An encoder rides on the end of a motor shaft. Your part keeps its housing from turning while letting it follow the shaft. The shaft axis is the datum.
- Two fixed posts with M3 threads stand at 35 mm radius, opposite each other. Their tops are level, and their inner edges are 24 mm from the axis.
- The encoder has two M3 threads at 17 mm radius, on a line square to the posts. They open in a 46 mm boss that stands 1 mm proud of its 58 mm body.
- Movement: up to 0.07 mm to either side as the motor's torque reverses, and a few tenths of a millimetre along the shaft, from heat and tolerances.
- The surrounding cap is 96 mm wide inside.
- Play in rotation would be read as a position error.

4,000 a year, dry, warm.

Rotation has to be stiff, and movement across and along the shaft soft. A flat ring comes close when the housing and the posts hold it at points a quarter turn apart. Movement along the shaft bends the arcs between them through the thin sheet. Sideways movement and twist both work on the ring's 2.5 mm width, which gives by 0.07 mm but has no play.

The sheet is 0.3 mm spring-hard 301, which stands repeated bending and does not rust. It is laser-cut, so no die is needed for 4,000 a year.

The ring runs from 26.5 to 29 mm radius, outside the boss, so it stays free of the encoder's body. Two ears, 7 mm wide, reach out to the posts and two lugs reach in to the boss, each with a 3.4 mm hole. The ring bends most where they leave it, so those corners have a 3 mm radius.

CAD program (OpenSCAD, mm):

```openscad
// Encoder spring plate. A gimbal leaf: stiff in twist, soft along the shaft, with a little give across it. Ears on x go to the posts, lugs on y to the encoder.

$fn = 192;
eps = 0.01;

CLEAR_M3 = 3.4;  // ISO 273 medium
POST_R = 35;
LEAF_T = 0.3;
LEAF_RING_R = [26.5, 29];
LEAF_LUG_R = 17;
LEAF_LUG_W = 7;
LEAF_ROOT_R = 3;  // where ears and lugs leave the ring, which bends most there

module blank() {
    difference() {
        union() {
            circle(r = LEAF_RING_R[1]);
            hull()
                for (x = [-POST_R, POST_R])
                    translate([x, 0]) circle(d = LEAF_LUG_W);
        }
        circle(r = LEAF_RING_R[0]);
    }
    for (a = [90, 270])
        rotate(a) translate([LEAF_LUG_R, 0]) {
            circle(d = LEAF_LUG_W);
            translate([0, -LEAF_LUG_W / 2])
                square([LEAF_RING_R[0] - LEAF_LUG_R + eps, LEAF_LUG_W]);
        }
}

linear_extrude(height = LEAF_T)
    difference() {
        offset(r = -LEAF_ROOT_R) offset(delta = LEAF_ROOT_R) blank();
        for (p = [[POST_R, 0], [-POST_R, 0], [0, LEAF_LUG_R], [0, -LEAF_LUG_R]])
            translate(p) circle(d = CLEAR_M3);
    }
```
